One person carries a bench vacuum pump by a folding handle, which must take an upward pull of 250 N, stay by friction at any angle and fold back flat; it is wiped with 70% ethanol at 10 to 35 °C, and 10,000 are needed a year. Measured from the middle of the pivot axis, lug faces stand 48.8 mm to each side, and each carries a sleeve 6 mm across and 6 mm long, closed by a 9 mm washer under an 8 mm screw head, with a brake O-ring of 1.5 mm cord round the sleeve behind the washer. The case roof lies 8.6 mm below the axis, the head cover under the hand rises 13 mm above it, an outlet duct 6 mm above it ends 54.5 mm behind it, and the pump's size limits allow 65 mm to each side and 99 mm upward.

A hand must fit under the grip, and the grip must drop behind the duct when folded. Its underside is therefore 57 mm from the axis at mid-grip: 44 mm for fingers above the head cover, and nearly 3 mm past the duct's end.

I mould it in PA6-GF30, which is stiff and stands ethanol. The grip deepens from 13 mm to about 18 mm in the middle, where bending peaks: 250 × 105/4 = 6.6 N m on a section modulus of about 420 mm³ gives 16 MPa. It is cored from behind to a 2.2 mm front skin, since a solid bar would sink. Five ribs cross the grip and one each leg. Folded, the pockets face down.

The pivot ends stay solid. Each bears on 4.6 mm of sleeve, at 125/(6 × 4.6) = 4.5 MPa. A counterbore leaves 1.2 mm under the washer, so the O-ring is squeezed 20% and brakes the handle. The ends are rounded about the axis at 7.25 mm; square corners would strike the roof.

CAD program (build123d, mm):

```python
"""Handle."""

from build123d import *

HALF_W = 56
GLAND_H = 1.2
LUG_Y = 48.8
HANDLE_H, HANDLE_W, HANDLE_Y, GRIP_H, SWELL = 75, 14.5, (49, 56.2), 13, 5
SLEEVE_D, SLEEVE_L, PIVOT_WASHER, HANDLE_WALL, POCKET_END = 6, 6, (4.3, 9, 0.8), 2.2, 6.2
CUT = Mode.SUBTRACT


def across(x):
    """The plane square to the x axis at x; its own axes are y and z."""
    return Plane.YZ.offset(x)


def turned(*points):
    """A body of revolution about z through (r, z) points; a third number rounds that corner."""
    with BuildPart() as body:
        with BuildSketch(Plane.XZ) as section:
            Polygon(*[p[:2] for p in points], align=None)
            for r, z, radius in (p for p in points if len(p) == 3):
                fillet(section.vertices().sort_by_distance((r, z, 0))[0], radius)
        revolve(axis=Axis.Z)
    return body.part


def handle_outline(inset=0.0):
    inner, outer = HANDLE_Y[0] + inset, HANDLE_Y[1] - inset
    under, low = HANDLE_H - GRIP_H + inset, -HANDLE_W / 2
    side = [(0, under - SWELL), (34, under), (inner, under), (inner, low), (outer, low), (outer, HANDLE_H - inset)]
    with BuildSketch() as outline:
        Polygon(*side, *[(-y, z) for y, z in reversed(side[1:])], align=None)
        for y, z, r in ((0, under - SWELL, 30), (34, under, 30), (inner, under, 1.5 + inset), (outer, HANDLE_H - inset, 4.5 - inset)):
            for mirrored in {y, -y}:
                fillet(outline.vertices().sort_by_distance((mirrored, z, 0))[0], r)
    return outline.sketch


def handle_pins():
    """The pivot holes; each washer presses an O-ring on the floor of the counterbore, which brakes the handle."""
    seat, r, recess = LUG_Y + SLEEVE_L - GLAND_H, SLEEVE_D / 2, PIVOT_WASHER[1] / 2 + 0.25
    with BuildPart() as pins:
        for side in (-1, 1):
            add(turned((0, LUG_Y), (r + 0.1, LUG_Y), (r + 0.15, seat), (recess, seat), (recess + 0.05, seat + 5), (0, seat + 5)), rotation=(90 * side, 0, 0))
    return pins.part


with BuildPart() as handle:
    with BuildSketch(Plane.YZ):
        add(handle_outline())
    extrude(amount=2.5, taper=1)
    extrude(handle.faces().sort_by(Axis.X)[-1], HANDLE_W / 2 - 2.5, taper=9)
    fillet(handle.faces().sort_by(Axis.X)[-1].edges().filter_by(lambda edge: edge.center().Z > 0), 1)
    mirror(about=Plane.YZ)
    with BuildSketch(Plane.XZ), Locations((0, HANDLE_H)):
        SlotCenterToCenter(2 * HANDLE_H, HANDLE_W, rotation=90)
    extrude(amount=HALF_W + 5, both=True, mode=Mode.INTERSECT)
    with BuildSketch(across(HANDLE_W / 2)):  # cored from behind, between ribs
        add(handle_outline(HANDLE_WALL))
        split(bisect_by=Plane.XZ.offset(-POCKET_END), keep=Keep.BOTTOM)
        with Locations((0, HANDLE_H / 2 - 3)):
            Rectangle(3 * HALF_W, 1.6, mode=CUT)
        with Locations((0, HANDLE_H - GRIP_H / 2)), GridLocations(22, 0, 5, 1):
            Rectangle(1.6, 2 * GRIP_H, mode=CUT)
    extrude(amount=HANDLE_WALL - HANDLE_W, taper=1, mode=CUT)
    add(handle_pins(), mode=CUT)

result = handle.part
```
